- A raised emblem plate for the middle of a robot's chest, with a plain field on which a mark can be placed later.
- It lies on a painted nylon shell. Datum: the shell's surface at the badge's middle height.
- Surface on the centre line, by height: at −92 mm it lies 26 mm behind the datum, at −42 mm 7 mm behind, at +8 mm level, at +48 mm 1 mm ahead. Across, it falls back only 0.3 mm at 41 mm from the centre.
- Free area: 120 mm down and 75 mm up from the datum.
- No load but handling and cleaning; indoors.
- Quantity: 25 a year.

The chest is almost flat across but curves from top to bottom, so a flat plate would stand off at its ends. I give the badge the shell's own curve on its back, with 0.05 mm left for the adhesive. Sintered PA12 makes that curve without a tool, which suits 25 a year, and takes the same paint as the shell.

The outline is an upright hexagon with rounded corners, about 102 mm high and 83 wide, well inside the free area. The field is 1.45 mm thick. Round it runs a rim 4 mm wide that stands 1 mm higher, so the edge reads clearly from a distance and shields a mark on the field from rubbing. Front and back follow the same curve, which keeps the thickness even. There are no screws, since the badge carries nothing.

CAD program (build123d, mm):

```python
"""Chest badge, drawn in its place on the robot: x points to the robot's left, -y ahead and z up. The brief's datum lies at x = 0, y about -317.5, z = 1212."""

import math
from bisect import bisect
from functools import cache
from itertools import accumulate
from build123d import *

LEFT, RIGHT = 1, -1  # the robot's own sides
Y = Vector(0, 1, 0)
FAR = 600


def prism(edges, way):
    return Solid.extrude(Face(Wire(edges)), Vector(way))


def cut(rooms):
    add(rooms, mode=Mode.SUBTRACT)


def outline(circles, plane=Plane.XY):
    """The face inside a band drawn anticlockwise round circles (u, v, radius); radius 0 is a sharp corner, a negative one a hollow."""
    spans = []
    for (u0, v0, r0), (u1, v1, r1) in zip(circles, circles[1:] + circles[:1]):
        angle = math.atan2(v1 - v0, u1 - u0) - math.acos((r0 - r1) / math.hypot(u1 - u0, v1 - v0))
        out = Vector(math.cos(angle), math.sin(angle))
        spans.append((Vector(u0, v0) + out * r0, Vector(u1, v1) + out * r1, Vector(-out.Y, out.X)))
    edges = []
    for (a, b, along), (c, _, _) in zip(spans, spans[1:] + spans[:1]):
        edges += [Edge.make_line(a, b)] + ([Edge.make_tangent_arc(b, along, c)] if (c - b).length > 1e-6 else [])
    return plane * Face(Wire(edges))


def across_y(y):
    """A sketch plane with x and z as its axes."""
    return Plane.XZ.offset(-y)


TORSO_ROWS = [(670, 134, -129, 126, 2.2, 0), (760, 134, -120, 118, 2.3, 0), (820, 135, -119, 114, 2.3, 0), (870, 144, -131, 100, 2.4, -12),
              (920, 162, -156, 80, 2.5, -36), (970, 186, -189, 57, 2.5, -66), (1020, 210, -227, 32, 2.55, -97), (1070, 232, -263, 10, 2.6, -127),
              (1120, 246, -292, -13, 2.6, -152), (1170, 246, -311, -33, 2.75, -172), (1220, 236, -318, -48, 2.9, -186), (1260, 220, -319, -64, 2.7, -197),
              (1290, 201, -318, -86, 2.4, -207), (1312, 176, -318, -116, 2.3, -218), (1333, 120, -318, -160, 2.1, -238), (1353, 77, -319, -192, 2, -255),
              (1374, 62, -322, -204, 2, -263), (1406, 57, -324, -210, 2, -267)]
FLANK = [(127, 660), (126, 760), (127, 830), (135, 920), (151, 1020), (167, 1120), (178, 1220), (183, 1340), (184, 1420)]  # (x, z) of the torso's flat sides
BADGE_Z, BADGE_HALF, BADGE_HIGH, BADGE_RIM = 1212, 41, 51, 4
UPRIGHT = Plane(origin=(0, 0, 0), x_dir=(0, 0, 1), z_dir=(0, 1, 0))


def section(x, y0, y1, z0, z1, above, below, mid):
    """The outline across X at x: y0 to y1 wide at height mid, z0 to z1 high, with a fullness above and below."""
    y, half, edges = (y0 + y1) / 2, (y1 - y0) / 2, []
    for high, power in ((z1 - mid, above), (z0 - mid, below)):
        turns = [k * math.pi / 400 for k in range(401)]
        rise = [abs(math.sin(t)) ** (2 / power) if 0 < k < 400 else 0 for k, t in enumerate(turns)]
        fine = [Vector(x, y + half * math.copysign(abs(math.cos(t)) ** (2 / power), math.cos(t)), mid + high * r) for t, r in zip(turns, rise)]
        run = [0, *accumulate((b - a).length for a, b in zip(fine, fine[1:]))]
        spots = [(bisect(run, s := run[-1] * k / 12) - 1, s) for k in range(1, 12)]
        points = [fine[0], *(fine[i] + (fine[i + 1] - fine[i]) * ((s - run[i]) / (run[i + 1] - run[i])) for i, s in spots), fine[-1]]
        ways = [Vector(0, 0, way * high).normalized() * (run[-1] / 12) for way in (1, -1)]
        edges.append(Edge.make_spline(points, ways, parameters=list(range(13)), scale=False))
    return Wire(edges)


def even(rows, pitch):
    """Rows at even steps, on curves that pass through the given ones and never overshoot them."""
    steps = [math.hypot(b[0] - a[0], max(abs(v - u) for u, v in zip(a[1:5], b[1:5]))) for a, b in zip(rows, rows[1:])]
    rates = [[(v - u) / h for u, v in zip(a, b)] for a, b, h in zip(rows, rows[1:], steps)]
    slopes = [rates[0], *([2 * p * q / (p + q) if p * q > 0 else 0 for p, q in zip(a, b)] for a, b in zip(rates, rates[1:])), rates[-1]]
    out, count = [], min(max(round(sum(steps) / pitch), 7), 40)
    for i in range(count):
        s, k = i * sum(steps) / (count - 1), 0
        while k < len(steps) - 1 and s > steps[k]:
            s, k = s - steps[k], k + 1
        t, h = s / steps[k], steps[k]
        out.append([(1 + 2 * t) * (1 - t) ** 2 * a + t * (1 - t) ** 2 * h * p + t * t * (3 - 2 * t) * b + t * t * (t - 1) * h * q
                    for a, b, p, q in zip(rows[k], rows[k + 1], slopes[k], slopes[k + 1])])
    return out


def body(rows, wall=0.0, ends=(-1, -1), at=Plane.XY, pitch=22):
    """A smooth solid along X. With a wall it is the room inside; ends says how far each end of the room is drawn in (or, if negative, runs on)."""
    rows = [(*r[:5], *(r[5] if isinstance(r[5], tuple) else (r[5], r[5])), r[6]) for r in rows]
    if wall:
        near = [(rows[max(k - 1, 0)], rows[min(k + 1, len(rows) - 1)]) for k in range(len(rows))]
        rows = [[r[0], *(r[i] + wall * math.hypot(1, (b[i] - a[i]) / (b[0] - a[0])) * (1 if i % 2 else -1) for i in range(1, 5)), *r[5:]] for r, (a, b) in zip(rows, near)]
        rows[0][0] += ends[0]
        rows[-1][0] -= ends[1]
    return Solid.make_loft([at * section(*r) for r in even(rows, pitch)])


def upright(rows, wall=0.0, ends=(-1, -1), pitch=22):
    return body([(z, -half, half, front, back, n, mid) for z, half, front, back, n, mid in rows], wall, ends, UPRIGHT, pitch)


def one(shape):
    """The largest solid of what a cut has left."""
    return max(shape.solids(), key=lambda s: s.volume)


def between_flanks(inset):
    left, right = ([(side * (x - inset), -FAR, z) for x, z in FLANK] for side in (LEFT, RIGHT))
    return prism([Edge.make_spline(left), Edge.make_line(left[-1], right[-1]), Edge.make_spline(right[::-1]), Edge.make_line(right[0], left[0])], (0, 2 * FAR, 0))


@cache
def torso_body(wall=0):
    return one(upright(TORSO_ROWS, wall) & between_flanks(wall))


corners_of = [(0, BADGE_HIGH), (-BADGE_HALF, BADGE_HIGH / 2), (-BADGE_HALF, -BADGE_HIGH / 2), (0, -BADGE_HIGH), (BADGE_HALF, -BADGE_HIGH / 2), (BADGE_HALF, BADGE_HIGH / 2)]
plate, field = (Solid.extrude(outline([(0.86 * x, BADGE_Z + 0.88 * z, 6 - inset) for x, z in corners_of], across_y(-300)), -Y * 30) for inset in (0, BADGE_RIM))
with BuildPart() as badge:
    add(one(Pos(0, -2.5, 0) * torso_body() & plate).cut(Pos(0, -0.05, 0) * torso_body()))
    cut(field.cut(Pos(0, -1.5, 0) * torso_body()))

result = badge.part
```
